Two equipment boxes on a glass lifter, one for the pump and one for the battery, need a lid each, 600 a year in all. Each box is an open, powder-coated steel tray, 173 mm wide and 126 deep from the frame outward, with M4 nuts 12 mm below its rim: at 20 and 80 mm from the frame in both end walls, and 45 mm either side of the middle in the outer wall. The rim is the top of the wall at the frame; the other three walls stop 3 mm lower. The mast sweeps 28 mm above the rim when the frame turns and must leave 25 mm for fingers; the hall is dusty, and fitters open the boxes for service.

Height is the scarce thing: only 3 mm may stand above the rim. A flat top in 1.5 mm DC01 uses half of that, and every screw goes in from the side, so no head stands in the mast's way.

The sheet is cut by laser and folded down 22 mm on three sides. This skirt covers the joint against dust, save at the corners, and carries the six screw holes, 12 mm below the rim. It also ties the tray's thin outer wall to its ends. The edge toward the frame is left plain. At each of the four corners the steel alone would leave a hole of about 2 by 3 mm above the lower walls and let dust in. A strip of soft foam, 10 mm wide and 4 thick, is therefore glued under the three folded edges after coating, close against the skirt so that it lies over the walls, and butted tight at the two outer corners; the three lower walls squeeze it to 3. Its two ends stop 1.5 mm short of the plain edge and butt against the inside of the wall at the frame, which reaches the lid and leaves no room for foam. The program builds the steel only.

There is 0.5 mm between skirt and box on each side. The powder on both faces, about 0.07 mm each, leaves 0.36 of it for the error of folding. A gap of 0.2 would leave 0.06; folding alone can err by more, and the lid might jam. The six screws keep it from rattling. The hole pattern is the same left and right, so one lid serves both boxes. It is powder-coated.

The part in CadQuery (millimetres):

```python
"""Side lid."""

import cadquery as cq

SHEET, BEND_R, LID_GAP = 1.5, 1.5, 0.5  # the gap takes the powder on both faces and the error of folding
FOLD = SHEET + BEND_R
SIDE_BOX_W, SIDE_D, LID_SKIRT = 173, 126, 22
M4_HOLE = 4.5
SKIRT_DROP, APRON_X = 12, 45  # each lid is also screwed to the outer wall, which it stiffens
SIDE_LID_SCREWS = (20, 80)

SIDE_LID_X, SIDE_LID_Y = SIDE_BOX_W / 2 + LID_GAP + SHEET, SIDE_D + LID_GAP + SHEET
inner_x, inner_y = SIDE_LID_X - SHEET, SIDE_LID_Y - SHEET

# The steel only: a foam strip, 10 x 4, is glued under the three folded edges after coating
top = (
    cq.Workplane("XZ")
    .moveTo(-SIDE_LID_X, -LID_SKIRT)
    .lineTo(-SIDE_LID_X, -BEND_R)
    .tangentArcPoint((FOLD - SIDE_LID_X, SHEET), relative=False)
    .lineTo(SIDE_LID_X - FOLD, SHEET)
    .tangentArcPoint((SIDE_LID_X, -BEND_R), relative=False)
    .lineTo(SIDE_LID_X, -LID_SKIRT)
    .lineTo(inner_x, -LID_SKIRT)
    .lineTo(inner_x, -BEND_R)
    .tangentArcPoint((inner_x - BEND_R, 0), relative=False)
    .lineTo(BEND_R - inner_x, 0)
    .tangentArcPoint((-inner_x, -BEND_R), relative=False)
    .lineTo(-inner_x, -LID_SKIRT)
    .close()
    .extrude(-(SIDE_LID_Y - FOLD))
)

apron = (
    cq.Workplane("YZ")
    .moveTo(SIDE_LID_Y - FOLD - 1, SHEET)
    .lineTo(SIDE_LID_Y - FOLD, SHEET)
    .tangentArcPoint((SIDE_LID_Y, -BEND_R), relative=False)
    .lineTo(SIDE_LID_Y, -LID_SKIRT)
    .lineTo(inner_y, -LID_SKIRT)
    .lineTo(inner_y, -BEND_R)
    .tangentArcPoint((inner_y - BEND_R, 0), relative=False)
    .lineTo(SIDE_LID_Y - FOLD - 1, 0)
    .close()
    .extrude(SIDE_LID_X - FOLD, both=True)
)

apron_holes = (
    cq.Workplane("XZ", origin=(0, SIDE_D, 0))
    .pushPoints([(x, -SKIRT_DROP) for x in (-APRON_X, APRON_X)])
    .circle(M4_HOLE / 2)
    .extrude(-FOLD)
)

side_holes = (
    cq.Workplane("YZ")
    .pushPoints([(y, -SKIRT_DROP) for y in SIDE_LID_SCREWS])
    .circle(M4_HOLE / 2)
    .extrude(SIDE_LID_X, both=True)
)

result = top.union(apron).cut(apron_holes).cut(side_holes)
```
